- Final gear of the drive that turns a well camera's head, in a dry, sealed housing.
- Mates with an 18-tooth steel pinion, module 0.6, 7 mm wide, 22.6 mm from the gear's axis. Its teeth lie from 6.5 to 13.5 mm above the gear's lower face. The head must turn a little over three times slower than the pinion. Torque: 1.4 N m, 2 at most.
- Sits on a 12 mm stainless spindle. Heights from the gear's lower face: a 0.5 mm deep flat centred at 3.5, a retaining clip at 13.
- A fixed stainless cap lies 0.2 mm below. When the head hangs, about 2 kg rests on it through the gear, sliding.
- A 3 mm steel pin must pass an inductive sensor once a turn. The sensor's face is at 15.5, centred 14.5 mm from the axis, with 1.5 mm range.
- 120 a year.

The gear slides on a stainless cap without oil, so I choose brass, which also turns and hobs cleanly. With 57 teeth the ratio is 3.17, and the standard centre distance is 22.5 mm; the 0.1 mm over gives running play.

At 2 N m the teeth carry 2 / 0.0171 = 117 N. A 6 mm face keeps them at about 80 MPa.

Below the teeth is a hub, 20 mm across and 7 mm high, with an M4 thread at 3.5 mm for a set screw on the spindle's flat. Hub and face together are 13 mm, which fills the space up to the clip.

The pin's hole is reamed to 2.98 mm for a tight fit, at 13.5 mm radius, between hub and tooth roots. An 8 mm pin through the 6 mm face stands 2 mm proud: 0.5 mm from the sensor, while the brass stays 2.5 mm away, out of range.

CAD program (build123d, mm):

```python
"""Pan gear."""

import math
from collections import namedtuple
from build123d import *

UP = (0, 0, 1)
DOWN = (0, 0, -1)
FORE = (1, 0, 0)
SIDES = (-1, 1)
PITCH = {2: 0.4, 2.5: 0.45, 3: 0.5, 4: 0.7, 5: 0.8, 6: 1, 8: 1.25, 10: 1.5, 12: 1.75, 16: 1, 18: 1.5, 20: 1}
Drilled = namedtuple("Drilled", "at along d depth tapped blind sink", defaults=(False, False, 0))


def sin(angle):
    return math.sin(math.radians(angle))


def cos(angle):
    return math.cos(math.radians(angle))


def tan(angle):
    return math.tan(math.radians(angle))


def polar(radius, angle, about=(0, 0)):
    return (about[0] + radius * cos(angle), about[1] + radius * sin(angle))


Ball = namedtuple("Ball", "bore outside wide split")
B51101 = Ball(12, 26, 9, 6)
PAN_MODULE = 0.6
GEAR_TEETH = 57
GEAR_FACE = 6
GEAR_HUB_D = 20
GEAR_HUB = 7
BACKLASH = 0.08
INDEX_R = 13.5
INDEX_PIN_SEAT = 2.98  # reamed under size, so that an m6 pin is always tight
INDEX_PIN_HOLES = [Drilled((INDEX_R, 0, GEAR_HUB + GEAR_FACE), DOWN, INDEX_PIN_SEAT, GEAR_FACE)]
GEAR_BORE = B51101.bore
GEAR_SET = 3.5
GEAR_HOLES = [Drilled((-GEAR_HUB_D / 2, 0, GEAR_SET), FORE, 4, 6, True)]


def facing(at, way, x=None):
    """A place whose Z points along way."""
    return Location(Plane(origin=at, z_dir=way, x_dir=x))


def half_section(*points):
    """The (radius, height) outline of a round piece."""
    with BuildSketch(Plane.XZ) as section:
        Polygon(*points, align=None)
    return section.sketch


def rod(d, start, end, mode=Mode.ADD):
    with Locations((0, 0, (start + end) / 2)):
        Cylinder(d / 2, abs(end - start), mode=mode)


def drill(holes):
    """Cuts the holes; a blind thread has three more pitches of core hole and the drill's point under it."""
    for hole in holes:
        r, end = hole.d / 2, hole.depth
        mouth = [(hole.sink / 2, 0), (r, hole.sink / 2 - r)] if hole.sink else [(r, 0)]
        floor = [(0, end)]
        if hole.blind:
            core, deep = r - PITCH[hole.d] / 2, end + 3 * PITCH[hole.d]
            floor = [(core, end), (core, deep), (0, deep + core / tan(59))]
        section = facing(hole.at, hole.along) * half_section((0, 0), *mouth, (r, end), *floor)
        revolve(section, Axis(hole.at, hole.along), mode=Mode.SUBTRACT)


def involute_wheel(teeth, z):
    pitch = PAN_MODULE * teeth / 2
    base, root, tip = pitch * cos(20), pitch - 1.25 * PAN_MODULE, pitch + PAN_MODULE

    def half_tooth(r):
        roll = math.acos(min(base / r, 1))
        return 90 / teeth + math.degrees(tan(20) - math.radians(20) - math.tan(roll) + roll - BACKLASH / 2 / pitch)

    start = max(base, root)
    radii = [start, (start + tip) / 2, tip]
    with BuildSketch(Plane.XY.offset(z)) as outline:
        with BuildLine(mode=Mode.PRIVATE) as tooth:
            for s in SIDES:
                ThreePointArc(*[polar(r, s * half_tooth(r)) for r in radii])
                if root < base:
                    Line(*[polar(r, s * half_tooth(base)) for r in (root, base)])
            CenterArc((0, 0), tip, -half_tooth(tip), 2 * half_tooth(tip))
            CenterArc((0, 0), root, half_tooth(start), 360 / teeth - 2 * half_tooth(start))
        make_face([edge.rotate(Axis.Z, 360 * k / teeth) for k in range(teeth) for edge in tooth.edges()])
    return outline.sketch


def pan_gear_blank():
    return stepped((GEAR_HUB_D, 0, GEAR_HUB), (PAN_MODULE * (GEAR_TEETH + 2), GEAR_HUB, GEAR_HUB + GEAR_FACE), bore=GEAR_BORE)


def stepped(*steps, bore=0, holes=()):
    """A round part from (diameter, start, end) steps."""
    with BuildPart() as part:
        for step in steps:
            rod(*step)
        if bore:
            Hole(bore / 2)
        drill(holes)
    return part.part


with BuildPart() as part:
    add(pan_gear_blank())
    split(bisect_by=Plane.XY.offset(GEAR_HUB), keep=Keep.BOTTOM)
    extrude(involute_wheel(GEAR_TEETH, GEAR_HUB), GEAR_FACE, dir=UP)
    Hole(GEAR_BORE / 2)
    drill(GEAR_HOLES + INDEX_PIN_HOLES)

result = part.part
```
